The connector box at the rear of a robot's base needs its roof and both side walls in one piece, set between two upright steel end frames that stand 129.8 mm apart and measure 260 mm wide by 198 mm high, with 6 mm corner radii. Its floor is a steel tray, 254 mm wide outside, whose side walls rise 48 mm above the frames' lower edge; every seam must keep out dust and splash water (IP54), and the roof takes a 16 mm blanking plug 56 mm ahead of the rear frame and 90 mm right of the middle, seen from behind. We need 400 a year.

Three sides of a plain box are one strip of sheet with two bends, so the hood is laser cut from 3 mm DC01 and bent. That steel welds well to the frames and the tray, and tight seam welds give the IP54 closure.

With a 3 mm inside radius the bends come out at 6 mm outside, the same as the frames' corners, so hood and frames are flush over the roof and down both sides, at 260 mm wide. Between the walls there is 254 mm, which fits over the tray.

The walls reach 170 mm down from the roof and end 28 mm above the frames' lower edge. They therefore lap the tray's walls by 20 mm, which sets the width without a jig and gives the seam a backing. The length is 129.8 mm, so both ends butt against the frames. The plug's 16 mm hole is cut in the flat blank.

CAD program (CadQuery, mm):

```python
"""Box hood, as it sits on the robot: the origin is at floor level in the middle of the robot's base, x runs forward, y to the left and z up.

The end frames' lower edge lies at z = 6, and the rear frame's front face at x = -354."""

import cadquery as cq

GASKET_GAP = 1.2
BLOCK_X, BLOCK_HALF = -215, 130  # the flat at the rear that carries the connector box
BOX_END = -362
BOX_TOP = 204
BOX_SKIRT = 34
FRAME_T = 8
BOX_PLUG_AT, BOX_PLUG_D = (-298, -90), 16
SHEET = 3

BOX_X = (BOX_END + FRAME_T, BLOCK_X - GASKET_GAP - FRAME_T)


def block(half, high, r):
    """A block that stands on the skirt's lower edge, with its long top edges rounded."""
    return (
        cq.Workplane("XY", origin=(BOX_X[0], 0, BOX_SKIRT))
        .box(BOX_X[1] - BOX_X[0], 2 * half, high, centered=(False, True, False))
        .edges("|X and >Z")
        .fillet(r)
    )


def channel(half, high):
    """A sheet bent down along both sides, with an inside radius of its own thickness."""
    return block(half, high, 2 * SHEET).cut(block(half - SHEET, high - SHEET, SHEET))


result = (
    channel(BLOCK_HALF, BOX_TOP - BOX_SKIRT)
    .faces(">Z")
    .workplane(origin=(*BOX_PLUG_AT, BOX_TOP))
    .hole(BOX_PLUG_D)
)
```
